- Upright output shaft of a robot vacuum's gearbox. A wheel turret swivels freely on its lower part.
- z = 0 is the upper face of the lower bearing; the floor is at -27.
- Bearings: plain 3.15 mm bores in plastic, from -1.6 to 0 and from 7.9 to 10.3.
- Output gear: 2.95 bore from 1.3 to 7.3. It must be held at 1.3, where a 4.8 counterbore opens downward.
- Turret hub: 3.15 bore from -11.3 to -2.1, with a thrust washer above it.
- Bevel gear: blind 2.95 bore from -11.35 to its floor at -14.3, pushed on after the gearbox is closed.
- Free height above: to z = 19.
- Torque: 24 mN m in use, 75 stalled. The tyres can push sideways with 2 N at the floor.
- When the robot is lifted, the turret hangs on this shaft.
- Annual quantity: 200,000.

The bores call for a 3 mm shaft, and the stresses agree. The stalled torque gives 16 x 75 / (π x 27) = 14 MPa in shear, and 2 N at the floor gives about 20 MPa in bending. Plain low-carbon wire is ample, and cold heading forms the shaft with its collar in one pass, without turning waste.

The collar is 4.5 mm across and 0.9 thick, from z = 0.4 to 1.3. The output gear is pressed down to it, which fixes the gear's height. When the robot is lifted, the collar comes down 0.4 mm onto the bearing and carries the turret.

The lower end stands at -14.3, on the floor of the bevel gear's bore. The upper end stands at 11.2, 0.9 mm out of the top bearing, so that an anvil can back the shaft while the bevel gear is pressed on from below. Both ends have a 0.3 mm lead-in. Knurls under the two gears carry the torque.

The model, in CadQuery:

```python
"""Turret shaft. Here z = 0 is its lower end, which is z = -14.3 in the brief; DOME_UNDER, TURRET_SHAFT_Z and TURRET_COLLAR_Z are heights above the floor."""

import cadquery as cq

WALL = 1.6
LEAD = 0.3  # lead-in chamfer
TURRET_SHAFT_D = 3
TURRET_COLLAR = (4.5, 0.9)
END_PLAY = 0.4
DOME_UNDER = 25.5
TURRET_SHAFT_Z = 12.8
TURRET_SHAFT_L = 25.5
TURRET_COLLAR_Z = DOME_UNDER + WALL + END_PLAY


def shaft(d, length):
    """A pointed steel shaft; a knurl adds 0.1 where a gear or wheel is pressed on, and is drawn plain."""
    return cq.Workplane("XY").circle(d / 2).extrude(length).edges("%CIRCLE").chamfer(LEAD)


def make_turret_shaft():
    """Its top stands out of the gearbox, where an anvil backs it while the bevel gear is pressed on."""
    collar_d, collar_h = TURRET_COLLAR
    collar = (
        cq.Workplane("XY")
        .workplane(offset=TURRET_COLLAR_Z - TURRET_SHAFT_Z)
        .circle(collar_d / 2)
        .extrude(collar_h)
    )
    return shaft(TURRET_SHAFT_D, TURRET_SHAFT_L).union(collar)


result = make_turret_shaft()
```
